Car-side half of a mecanum wheel for a toy. Datum: the wheel's middle plane on its axis, z toward the car, mm.

- Eight rollers, 45 degrees apart, axes at radius 20.5. The one at +x runs along (0, -1, 1). Each is 10.4 across and 19.7 long, on a steel pin 1.5 x 26.
- The rollers go in first and must stay put until the outer half is on.
- Outer half: seats at z -2 on the axis; four notches in its rim, at ±x and ±y, 1.5 wide, 2.7 deep from the middle plane, radius 12.8 to 14.3. A 2 mm tapping screw through its centre reaches z 4.5.
- Cross axle: 4.78 across, arms 1.8, its end at z 12.6; the wheel must pull off by hand.
- The car's wall is at z 24.6.
- 33 N radial load, 0.08 N m.
- 100,000 a year.

This half does three jobs: it holds the rollers, takes the torque from the axle and anchors the screw. ABS is tough enough and moulds the lugs and pockets along one pull.

Eight lugs stand under a faceted disc with a 1.8 mm skin. Their faces lie 10.05 mm from each roller's middle, so a roller has 0.2 mm of float at each end. The pin pockets are 1.46 mm wide for a 1.5 mm pin. That grip holds the rollers while the wheel is open, and flared mouths let the pins in along the axle.

A central post runs out to z 24.2, 0.4 mm short of the car's wall, which gives the axle a socket 11.6 mm deep. Only four crush ribs in its last 3 mm grip, so the wheel should come off by hand.

On the other side the post reaches z -2 and is cored for the screw. Four radial ribs stiffen it. Their ends stand 2.5 mm past the middle plane, with tapered tips, and drive the outer half through its notches.

CAD program (FreeCAD, mm):

```python
"""Inner hub A."""

import FreeCAD as App
import Part
from FreeCAD import Vector
from math import cos, radians, sin, tan

PITCH, PLAY = 8, 0.1
CROSS_D = 4.78
CROSS_ARM = 1.8
CROSS_PLAY = 0.06
CROSS_SEAT = 3
DRAFT = 0.6
WALL = 1.5
RIB = 1.2
LEAD_IN = 0.3
PILOT_D = 1.6
CRUSH = 0.05
WHEEL_Y = 56.5
ROLLERS, ROLLER_SLANT, ROLLER_ORBIT = 8, 45, 20.5
ROLLER_L = 19.5
ROLLER_FLOAT = 0.3
ROLLER_PIN_D = 1.5
ROLLER_PIN_L = 26
POCKET_GRIP = 0.04
POCKET_FLARE = 20
HUB_FACE, HUB_SKIN, HUB_LOW, LOBE_R = 13, 1.8, 4.5, 24.5
LOBE = [(21.5, -7), (21.3, -14), (22.2, -18.5), (LOBE_R, -23), (24, -28), (23.2, -32), (21.8, -35)]  # radius, angle from the roller
FACET_APEX, FACET_CORNER, FACET_DEPTH = (15.5, -38.5), (23.8, -21), 3.3
LUG_R = 2.3
RING_TOP_R, RING_R, RING_FLOOR = 15, 12.7, 11
DRUM_R, HUB_POST_D, HUB_SEAT, HUB_DOGS, DOG_H = 14.3, 7.4, 2, 4, 2.5
AXLE_L, AXLE_START = 3 * PITCH, 19.9
AXLE_RIB, AXLE_RELIEF_D = 0.2, 2.2  # the width of the crush ribs in the axle's sockets, and the room for its gate's vestige
HALF_W = 4 * PITCH - PLAY
RELIEF_H = 0.7

O, Z = Vector(0, 0, 0), Vector(0, 0, 1)


def polar(r, angle, z=0):
    return Vector(r * cos(radians(angle)), r * sin(radians(angle)), z)


def rect(x0, x1, y):
    """The corners of a rectangle between two x and plus and minus y."""
    return [(x0, -y), (x1, -y), (x1, y), (x0, y)]


def around(shape, count):
    """Copies of a shape, evenly spaced about Z."""
    return [shape.rotated(O, Z, 360 * k / count) for k in range(count)]


def polyhedron(outlines):
    """A solid from the corners of each of its flat faces."""
    faces = [Part.Face(Part.makePolygon([*points, points[0]])) for points in outlines]
    return Part.Solid(Part.Shell(faces))


def drafted(points, z0, z1, draft=DRAFT):
    """Extrudes a counter-clockwise outline from z0 to z1; it narrows by the draft on the way."""
    inset = abs(z1 - z0) * tan(radians(draft))
    points = [Vector(*p) for p in points]
    start, end = [], []
    for i, p in enumerate(points):
        u = (p - points[i - 1]).normalize()
        v = (points[(i + 1) % len(points)] - p).normalize()
        start.append(p + Vector(0, 0, z0))
        end.append(p + (v - u) * (inset / u.cross(v).z) + Vector(0, 0, z1))
    walls = [[start[i - 1], start[i], end[i], end[i - 1]] for i in range(len(points))]
    return polyhedron([start, end, *walls])


def drafted_disc(d, z0, z1, draft=DRAFT, x=0, y=0):
    """Extrudes a disc from z0 to z1; it narrows by the draft on the way."""
    h, base, way = abs(z1 - z0), Vector(x, y, z0), Vector(0, 0, z1 - z0)
    if not draft:
        return Part.makeCylinder(d / 2, h, base, way)
    return Part.makeCone(d / 2, d / 2 - h * tan(radians(draft)), h, base, way)


def turned(points):
    """Revolves a profile of (radius, z) about Z."""
    corners = [Vector(r, 0, z) for r, z in points]
    return Part.Face(Part.makePolygon([*corners, corners[0]])).revolve(O, Z, 360)


def pilot(mouth, floor):
    """A cored hole for a tapping screw, with a lead-in."""
    return [
        drafted_disc(PILOT_D + abs(floor - mouth) * tan(radians(DRAFT)), mouth, floor),
        drafted_disc(PILOT_D + 2 * LEAD_IN, mouth, mouth + (LEAD_IN if floor > mouth else -LEAD_IN), 45),
    ]


def cross(fit, z0, z1, draft):
    """The cross axle, larger by fit."""
    arm = drafted(rect(-CROSS_D, CROSS_D, (CROSS_ARM + fit) / 2), z0, z1, draft)
    tips = drafted_disc(CROSS_D + fit, z0, z1, draft).rotated(O, Z, 45)  # keeps the seam off the arms
    return arm.fuse(arm.rotated(O, Z, 90)).common(tips)


def cross_socket(mouth, floor):
    """The seat of the cross axle: a lead-in, a guide that narrows all the way, four crush ribs at its end that grip the arms' tips, and a relief in its floor."""
    seat = floor + CROSS_SEAT
    rib = drafted(rect(-CROSS_D, CROSS_D, AXLE_RIB / 2), seat, floor, 0)
    ribs = rib.fuse(rib.rotated(O, Z, 90)).cut(drafted_disc(CROSS_D - 2 * CRUSH, seat, floor, 0).rotated(O, Z, 45))
    return [
        cross(CROSS_PLAY, seat, floor, 0).cut(ribs),
        drafted_disc(AXLE_RELIEF_D, floor, floor - RELIEF_H, 0),
        cross(CROSS_PLAY, seat, mouth, -DRAFT),
        drafted_disc(CROSS_D + 0.8, mouth, mouth - 0.8, 45),
    ]


ROLLER_PLANE = App.Placement(Vector(ROLLER_ORBIT, 0, 0), App.Rotation(Vector(1, 0, 0), ROLLER_SLANT))
LUG_FACE = ROLLER_L / 2 + ROLLER_FLOAT


def star_prism(top):
    """The hub's outline of eight hooked lobes."""
    a, b, c, d, e, f, g = (polar(*p) for p in LOBE)
    h = polar(LOBE[0][0], LOBE[0][1] - 360 / ROLLERS)

    # the core: the straight flanks a-b and g-h, extended until they meet inside the hook
    t = (g - a).cross(g - h).z / (b - a).cross(g - h).z
    meet = a + (b - a) * t
    outline = []
    for k in range(ROLLERS):
        turn = App.Rotation(Z, 360 * k / ROLLERS)
        outline += [turn.multVec(meet), turn.multVec(a)]
    core = drafted(outline, HUB_LOW, top)

    # the hook: hollow from b to d, round from d to f, straight from f to g
    hollow, bulge = Part.Circle(b, c, d), Part.Circle(d, e, f)
    hook = drafted([g + (g - f), f + (f - g) * 4, polar(27, -11), polar(15, -11)], HUB_LOW, top)
    hook = hook.common(drafted_disc(2 * bulge.Radius, HUB_LOW, top, DRAFT, bulge.Center.x, bulge.Center.y))
    hook = hook.cut(drafted_disc(2 * hollow.Radius, HUB_LOW, top, -DRAFT, hollow.Center.x, hollow.Center.y))
    return core.multiFuse(around(hook, ROLLERS)).removeSplitter()


def nose_prism(top):
    """The outline of one lug's nose, where it looks out from under its lobe."""
    y, w = -sin(radians(ROLLER_SLANT)) * LUG_FACE, LUG_R - 0.2
    points = [(-w, -2), (w - 0.6, -2), (w, -1), (w, 0.3), (w - 0.8, 1.1), (0.4, 1.45), (-w, 0.3)]
    return drafted([(ROLLER_ORBIT + u, y + v) for u, v in points], HUB_LOW, top)


def facet_cutter():
    """The V-shaped notch between two lobes."""
    apex = polar(*FACET_APEX, HUB_FACE)
    root = polar(*LOBE[-1], HUB_FACE - FACET_DEPTH)
    corners = [polar(r, a, HUB_FACE) for r, a in (FACET_CORNER, (LOBE[0][0], LOBE[0][1] - 360 / ROLLERS))]
    points = [root, *(c + (c - root) * 0.1 for c in corners)]
    far = [apex + (v - apex) * 2 for v in points]
    tips = [apex, *far]
    return polyhedron([tips[:i] + tips[i + 1:] for i in range(4)])


def hub_star():
    """The faceted disc with its eight lugs and its drum, the same on both halves of a wheel."""
    under = HUB_FACE - HUB_SKIN

    # round below the roller's pin, and widening toward the disc
    lug = Part.makeCylinder(LUG_R, 10, Vector(0, 0, LUG_FACE)).rotated(O, Z, 90)
    web = [(-LUG_R + 0.02, -0.1), (LUG_R - 0.02, -0.1), (LUG_R + 0.3, 10), (-LUG_R - 0.3, 10)]
    lug = lug.fuse(drafted(web, LUG_FACE, LUG_FACE + 10, 0)).removeSplitter()
    lug = lug.transformed(ROLLER_PLANE.toMatrix())

    facet = facet_cutter()
    hollow = Part.makeCylinder(LOBE_R + 2, under)
    hollow = hollow.cut(around(facet.translated(Vector(0, 0, -HUB_SKIN)), ROLLERS))
    hollow = hollow.cut(around(lug, ROLLERS))

    barrel = Part.makeCylinder(LUG_R, 6, Vector(0, 0, LUG_FACE)).transformed(ROLLER_PLANE.toMatrix())
    nose = nose_prism(under).common(barrel)

    star = star_prism(HUB_FACE)
    star = star.cut(turned([(FACET_CORNER[0] - 0.1, HUB_FACE), (LOBE_R + 0.3, HUB_FACE - 4), (LOBE_R + 3, HUB_FACE - 4), (LOBE_R + 3, HUB_FACE)]))
    star = star.cut(around(facet, ROLLERS))
    star = star.cut(hollow)
    star = star.multiFuse(around(nose, ROLLERS)).removeSplitter()
    floor = RING_FLOOR - HUB_SKIN
    drum = turned([(0, floor), (DRUM_R - WALL - 0.1, floor), (DRUM_R - WALL + 0.05, 0), (DRUM_R - 0.1, 0), (DRUM_R + 0.05, floor + 0.5), (DRUM_R + 1, under + 0.2), (0, under + 0.2)])
    star = star.fuse(drum).removeSplitter()
    star = star.cut(turned([(0, RING_FLOOR), (RING_R, RING_FLOOR), (RING_TOP_R, HUB_FACE), (0, HUB_FACE)]))
    return star.removeSplitter()


def pin_pockets(play):
    """The pockets in which the pins' ends lie; they go in along the axle, through a flared mouth."""
    r, end = (ROLLER_PIN_D + play) / 2, ROLLER_PIN_L / 2 + 0.05
    wide = r + LUG_R * tan(radians(POCKET_FLARE))
    z = LUG_FACE - 3
    way_in = [(-r, 0), (-r, -r), (-wide, -r - LUG_R), (-wide, -8), (wide, -8), (wide, -r - LUG_R), (r, -r), (r, 0)]
    arc = Part.Arc(Vector(r, 0, z), Vector(0, r, z), Vector(-r, 0, z)).toShape()
    sides = Part.makePolygon([Vector(x, y, z) for x, y in way_in])
    pocket = Part.Face(Part.Wire([arc, *sides.Edges])).extrude(Vector(0, 0, end + 6 - z))
    pocket = pocket.transformed(ROLLER_PLANE.toMatrix())

    top, low = (ROLLER_PLANE.multVec(Vector(0, v, end)) for v in (r + 0.5, -r))
    limit = [Vector(0, y, z) for y, z in ((top.y, top.z), (low.y, low.z), (low.y, 0), (0, 0), (0, top.z))]
    limit = Part.Face(Part.makePolygon([*limit, limit[0]])).extrude(Vector(2 * LOBE_R, 0, 0))
    return around(pocket.common(limit), ROLLERS)


def make_inner_hub_a():
    end = WHEEL_Y - HALF_W - 0.4
    hub = hub_star()
    hub = hub.cut(pin_pockets(-POCKET_GRIP))  # they hold the rollers up until the outer hub is on
    posts = [
        drafted_disc(HUB_POST_D + 0.2, RING_FLOOR - 0.5, end),
        drafted_disc(HUB_POST_D - 0.6, RING_FLOOR - 1, -HUB_SEAT),
    ]
    hub = hub.multiFuse(posts).removeSplitter()

    # ribs that drive the outer hub
    rib = drafted(rect(2, DRUM_R - 0.6, RIB / 2 + 0.2), RING_FLOOR - 1, 0)
    dog = rect(DRUM_R - 4, DRUM_R - 0.8, RIB / 2 + 0.07)
    shank = drafted(dog, 0, 1 - DOG_H, 0)
    tip = drafted(dog, 1 - DOG_H, -DOG_H, 20)
    for part in (rib, shank, tip):
        hub = hub.multiFuse(around(part, HUB_DOGS)).removeSplitter()

    for tool in cross_socket(end, WHEEL_Y - AXLE_START - AXLE_L) + pilot(-HUB_SEAT, 8.5):
        hub = hub.cut(tool)
    return hub.removeSplitter()


result = make_inner_hub_a()
Part.show(result)
```
